- Double-acting piston that drives a gripper's centre stem through 35.1 mm. Heights from the mounting face, piston lowered.
- Cylinder: 232 H6, roof at 74.1; a boss 63 across hangs from the roof to 67.
- End flange: stop ring at 17, from 214 to 231.7 across; inside it the floor is at 16, and at 10 within 112 across.
- Stem: 49.96 across, flat end at 27, M16 thread, face seal, and a 4 mm pin standing out 3 at radius 20, angle 90°.
- The fastening must carry 32 kN of downward pull at 8 bar.
- Magnetic switches outside the cylinder at 228° and 312° must detect it, using 20 x 10 round magnets.
- The stem is guided elsewhere and must lead.
- Part of a robot's payload; 150 needed yearly.

The roof and stop ring fix the height: from a rim at 17 to a crown at 39 leaves exactly 35.1 mm of travel. I turn it from 7075-T6, for low moving mass, and anodise it.

The hub is 28 mm high and hangs into the flange's deeper room, which puts 16 mm of metal under the stem. A countersunk M16 screw pulls the stem into a 50 mm seat; 32 kN over 157 mm² is about 205 MPa in the screw. A 66 mm recess above the seat clears the roof's boss.

Outboard of the hub the disc thins to 17 mm, which still holds two grooves: one for a 5 mm O-ring, squeezed 12 %, one for a PTFE guide ring. That ring has 0.2 mm of play in the bore, so the stem leads.

Two pockets at radius 99.5 hold the magnets, and a hole for the pin keeps them turned towards their switches.

CAD program (OpenSCAD, mm):

```openscad
// Piston. z = 0 is the underside of its hub, 11 above the mounting face with the piston lowered.

$fn = 240;
eps = 0.01;

DRILL_POINT = 140;
LEAD_IN = 0.5;
MAGNET_ANGLES = [228, 312];  // a T-slot for a magnetic switch at each
BORE_D = 232;
SPIGOT_Z = 17;
PISTON_Z = 11;  // underside and height of the piston's hub
PISTON_T = 28;
BAND_ROOM = 0.1;  // at each end of a guide ring
PISTON_D = BORE_D - 0.6;
SKIRT_Z = SPIGOT_Z - PISTON_Z;
SKIRT_TOP = 23;
HUB_D = 80;
HUB_ROOT_D = 110;
HUB_ROOT_R = 10;
CROWN_D = 120;  // the crown lands on the roof
CROWN_ROOT_D = 176;
RECESS_D = 66;  // for the roof's boss; its wall leans 45 degrees
RECESS_Z = 20;
RECESS_R = 3;
STEM_SEAT_D = 50;
STEM_SEAT_Z = 16;
STEM_SEAT_R = 0.5;
PISTON_GROOVE_D = 223.2;
PISTON_GROOVE_Z = 8.5;
PISTON_GROOVE_W = 6;
BAND_ID = 228.8;
BAND_Z = 17;
BAND_W = 4;
PISTON_HOLE_D = 17;
PISTON_SINK_D = 34;
PIN_R = 20;
PIN_SLIP_D = 4.2;
PIN_SLIP_DEPTH = 3.5;
MAGNET_R = 99.5;
MAGNET_SEAT_D = 20.2;
MAGNET_SEAT_DEPTH = 10.2;

rim = PISTON_D / 2;
seat = STEM_SEAT_D / 2;
recess = RECESS_D / 2;
hole = PISTON_HOLE_D / 2;
sink = PISTON_SINK_D / 2;

function point_length(d) = d / 2 / tan(DRILL_POINT / 2);

function xy(p) = [p[0], p[1]];
function unit(v) = v / norm(v);

// The arc of radius r that rounds corner b between its neighbours a and c.
function arc(a, b, c, r, steps = 10) =
    let (u = unit(a - b), v = unit(c - b),
         half = acos(u * v) / 2,
         out = -unit(u + v),
         centre = b - out * r / sin(half),
         middle = atan2(out[1], out[0]),
         sweep = sign(cross(u, v)) * (90 - half))
    [for (i = [0 : steps])
        let (angle = middle + sweep * (1 - 2 * i / steps))
        centre + r * [cos(angle), sin(angle)]];

// A section from its (radius, z) corners; a third number rounds the corner.
module section(profile) {
    n = len(profile);
    polygon([for (i = [0 : n - 1])
        let (corner = profile[i])
        each len(corner) == 3
            ? arc(xy(profile[(i + n - 1) % n]), xy(corner), xy(profile[(i + 1) % n]), corner[2])
            : [corner]]);
}

// The room of a blind hole that runs down from z = 0 and ends in the drill's point.
module drilled(d, depth) {
    rotate_extrude()
        polygon([[0, eps], [d / 2, eps], [d / 2, -depth], [0, -depth - point_length(d)]]);
}

difference() {
    rotate_extrude() difference() {
        // Countersink, hub, skirt, crown, recess and the seat for the stem
        section([
            [hole, sink - hole], [sink, 0],
            [HUB_D / 2, 0], [HUB_ROOT_D / 2, SKIRT_Z, HUB_ROOT_R],
            [rim - LEAD_IN, SKIRT_Z], [rim, SKIRT_Z + LEAD_IN],
            [rim, SKIRT_TOP - LEAD_IN], [rim - LEAD_IN, SKIRT_TOP],
            [CROWN_ROOT_D / 2, SKIRT_TOP], [CROWN_D / 2, PISTON_T],
            [recess + PISTON_T - RECESS_Z, PISTON_T], [recess, RECESS_Z, RECESS_R],
            [seat + LEAD_IN, RECESS_Z], [seat, RECESS_Z - LEAD_IN],
            [seat, STEM_SEAT_Z, STEM_SEAT_R], [hole, STEM_SEAT_Z]
        ]);
        // Grooves for seal and guide ring
        translate([PISTON_GROOVE_D / 2, PISTON_GROOVE_Z])
            square([PISTON_T, PISTON_GROOVE_W]);
        translate([BAND_ID / 2, BAND_Z - BAND_ROOM])
            square([PISTON_T, BAND_W + 2 * BAND_ROOM]);
    }
    translate([0, PIN_R, STEM_SEAT_Z])
        drilled(PIN_SLIP_D, PIN_SLIP_DEPTH);
    for (angle = MAGNET_ANGLES)
        rotate(angle)
            translate([MAGNET_R, 0, SKIRT_TOP - MAGNET_SEAT_DEPTH])
                cylinder(d = MAGNET_SEAT_D, h = MAGNET_SEAT_DEPTH + eps);
}
```
